In each joint drive of a prosthetic hand a bronze gear wheel sits on a slipping clutch: a bought tolerance ring, 10 x 4 mm, made for a 9 mm shaft and split by a gap of 2 mm. Design what lies inside that ring and ties it to the joint's fork.

The joint's axis is a 3 mm pin, which must be held firmly by this part. The fork also carries a 2 mm pin parallel to it, 3.9 mm from the axis, to take the torque. On either side stand the prongs of the moving segment, 4.8 mm apart. The wheel's bore is 10 mm. The clutch can pass 3.0 Nm before it slips, in both directions. Production is 720 a year.

The torque of 3.0 Nm reaches the small pin as 3.0 / 0.0039 = 770 N. Over the hub's width that makes about 100 MPa in the slot, so I choose stainless steel; grade 303 turns well.

The hub is 4.7 mm wide, which leaves 0.1 mm between the prongs. Its 9 mm seat suits the ring, with a chamfer where the ring is pushed on. At the other end a 9.6 mm flange stops the ring and still clears the wheel's bore.

The bore is reamed to 2.98 mm for a press fit on the joint's pin. A 2 mm slot, milled in from the rim, takes the key pin; being open outward, it is simple to cut. The pin reaches 4.9 mm from the axis, 0.4 mm beyond the seat, so the ring must go on with its gap over the slot; the wheel's bore clears the pin by 0.1 mm. Between slot and bore 1.4 mm of steel remains.

The model, in build123d:

```python
"""Wheel hub. The key pin lies in its slot and takes the torque to the fork."""

import math
from build123d import *

WHEEL_FACE = 4.4
CLUTCH_D, CLUTCH_BORE, CLUTCH_W = 10, 9, 4  # tolerance ring 10 x 4
WHEEL_HUB_W, HUB_FLANGE, KEY_PIN_D, KEY_PIN_R = 4.7, 9.6, 2, 3.9
PIVOT_D = 3
LEAD_IN = 0.3
PRESS = 0.02


def outline(plane, corners):
    """A sketch through corners (x, y), or (x, y, radius) where they are rounded."""
    with BuildSketch(plane) as sketch:
        with BuildLine():
            Polyline([c[:2] for c in corners], close=True)
        make_face()
        for x, y, radius in (c for c in corners if len(c) > 2):
            fillet(sketch.vertices().sort_by_distance((x, y, 0))[0], radius)
    return sketch.sketch


def turn(profile, mode=Mode.ADD):
    """Revolves (diameter, z) about Z."""
    revolve(outline(Plane.XZ, [(d / 2, *rest) for d, *rest in profile]), Axis.Z, mode=mode)


def hole(place, *steps, lead_in=0, point=0):
    """A hole down from a place in steps (diameter, depth), with a 45 degree mouth and the point of a drill of that diameter."""
    tops = [0, *(depth for _, depth in steps)]
    wall = [p for (d, depth), top in zip(steps, tops) for p in ((d / 2, -top), (d / 2, -depth))]
    mouth = steps[0][0] / 2 + lead_in
    wall[:1] = [(mouth, 1), (mouth, 0), (wall[0][0], -lead_in)] if lead_in else [(mouth, 1)]
    floor = [(0, -tops[-1] - (point / 2) / math.tan(math.radians(59)))]
    face = outline(Plane.XZ, [(0, 1), *wall, *floor]).face()
    add(place * Solid.revolve(face, 360, Axis.Z), mode=Mode.SUBTRACT)


BOTH_SIDES = (Rot(0, 0, 0), Rot(180, 0, 0))
HUB_END, HUB_BORE = WHEEL_HUB_W / 2, PIVOT_D - PRESS
HUB_OUTSIDE = [(CLUTCH_BORE - 2 * LEAD_IN, HUB_END), (CLUTCH_BORE, HUB_END - LEAD_IN), (CLUTCH_BORE, -CLUTCH_W / 2), (HUB_FLANGE, -CLUTCH_W / 2), (HUB_FLANGE, -HUB_END)]

with BuildPart() as part:
    turn([(0, HUB_END), *HUB_OUTSIDE, (0, -HUB_END)])
    for side in BOTH_SIDES:
        hole(side * Pos(0, 0, HUB_END), (HUB_BORE, WHEEL_FACE), lead_in=LEAD_IN)
    with BuildSketch():
        SlotCenterPoint((-CLUTCH_D / 2, 0), (-KEY_PIN_R, 0), KEY_PIN_D)
    extrude(amount=HUB_END, both=True, mode=Mode.SUBTRACT)

result = part.part
```
